- Job: the washable top of a pipetting robot's base, which also hides the electrics under it. Datum: the middle of its upper face, x right, y back.
- It lies on M4 posts at x = -292, -150, -8, 134 and 276, each at y = -120 and 100, and at x = -415, y = 77 and 203. Labware plates and a waste station are screwed through it into these posts.
- The posts stand on a plate 969 x 574 mm, 6 mm thick, its underside 53 mm below the datum. The sides must be closed down to there.
- A waste spout 60 mm wide passes at (-430, 159).
- Front controls, 25 mm down: stop button for a 22.3 mm hole at x = -333, 8 mm lamp at 300, rocker switch 22.2 x 30.2 mm at 330. Mains inlet 32 x 27.5 mm at the rear, x = 220.
- To the right, a neighbour begins at x = 500.
- 230 V inside; spills and disinfectant outside. 25 a year.

Spills should meet a top without joints that runs off at the edges, so top and sides are a single folded tray with its aprons downward. I use 304 stainless sheet, 2 mm thick, which stands disinfectant without a coating and is passivated.

The tray measures 975 x 580 mm outside. Its inside, 971 x 576 mm, drops over the base plate with 1 mm at each side, and the 53 mm aprons end level with the plate's underside.

The sides are closed at the four corners too. Aprons no longer than their bends would end 4.5 mm short of each outer corner and leave a slot 3.5 mm wide over their whole height, where a spill can run in to the 230 V. So each apron is 2.5 mm longer than its bend at both ends, and the inner edges meet. The corners are welded shut with filler right up to the top, ground flush and then passivated.

All openings are laser-cut in the flat, before the four bends of 2 mm inner radius. The tallest one, for the switch, ends 10 mm below the top and so stays clear of the bend.

Twelve 4.5 mm holes lie over the posts. The screws clamp the sheet there, so labware loads go into the posts and not into the sheet's span. The spout has a 61 mm hole. Since mains is inside, a 4.5 mm hole in the rear apron takes an earth screw.

The model, in OpenSCAD:

```openscad
// Deck.

$fn = 96;

SHEET = 2;
BEND = 2;
DECK_X = -420;
DECK_Y = 445;
DECK_Z = 1003;
DECK_L = 975;
DECK_W = 580;
APRON = 53;
STOP_X = -753;
SWITCH_X = -90;
LAMP_X = -120;
CONTROL_Z = 978;
INLET_X = -200;
CARRIER_XS = [for (k = [0:4]) -712 + 142 * k];
CARRIER_Y = 435;
NEST_PITCH = 110;
WASTE_AT = [-835, 585];
WASTE = [100, 110, 155];
CHUTE = [-15, 19];
CHUTE_D = 60;
CHUTE_AT = WASTE_AT + CHUTE;
SIDES = [-1, 1];
CLEARANCE = 4.5;  // M4
EPS = 0.1;

INLET_CUT = [32, 27.5];  // IEC 60320 C14
SWITCH_CUT = [22.2, 30.2];  // rocker
STOP_HOLE = 22.3;  // 22 mm operator
LAMP_HOLE = 8;
DECK_POSTS = [
    for (x = CARRIER_XS, side = SIDES) [x - DECK_X, CARRIER_Y - DECK_Y + side * NEST_PITCH],
    for (side = SIDES) [WASTE_AT[0] - DECK_X, WASTE_AT[1] - DECK_Y + side * (WASTE[1] + 16) / 2]
];
DECK_CHUTE = CHUTE_AT - [DECK_X, DECK_Y];
DECK_EARTH_X = 275;

high = DECK_Z - CONTROL_Z;

// Section across the tray, with its two lower corners rounded.
module fold(width, inset, top) {
    r = SHEET + BEND - inset;
    half = width / 2 - inset;
    hull() {
        for (side = SIDES)
            translate([side * (half - r), inset + r])
                circle(r);
        translate([-half, top - 1])
            square([2 * half, 1]);
    }
}

// The folded tray's outside, or with an inset its inside; the bends run on into the welded corners.
module deck_form(inset = 0, top = APRON) {
    intersection() {
        rotate([90, 0, 0])
            linear_extrude(height = DECK_W + 2, center = true)
                fold(DECK_L, inset, top);
        rotate([90, 0, 90])
            linear_extrude(height = DECK_L + 2, center = true)
                fold(DECK_W, inset, top);
    }
}

module floor_hole(at, d) {
    translate([at[0], -at[1], -EPS])
        cylinder(d = d, h = SHEET + 2 * EPS);
}

module apron_hole(x, side, d) {
    translate([x, side * (DECK_W - SHEET) / 2, high])
        rotate([90, 0, 0])
            cylinder(d = d, h = SHEET + 2 * EPS, center = true);
}

module apron_window(x, side, size) {
    translate([x, side * DECK_W / 2, high])
        cube([size[0], 2 * SHEET + 2 * EPS, size[1]], center = true);
}

// As folded and welded, with its aprons up; the front one lies on +y.
module deck() {
    difference() {
        // Before welding, each bend ends 4.5 short of the outer corners, and the apron below it 2 short; filler makes up the rest
        deck_form();
        deck_form(SHEET, APRON + 1);

        for (at = DECK_POSTS)
            floor_hole(at, CLEARANCE);
        apron_hole(DECK_EARTH_X, -1, CLEARANCE);
        floor_hole(DECK_CHUTE, CHUTE_D + 1);

        apron_hole(STOP_X - DECK_X, 1, STOP_HOLE);
        apron_hole(LAMP_X - DECK_X, 1, LAMP_HOLE);

        apron_window(SWITCH_X - DECK_X, 1, SWITCH_CUT);
        apron_window(INLET_X - DECK_X, -1, INLET_CUT);
    }
}

deck();
```
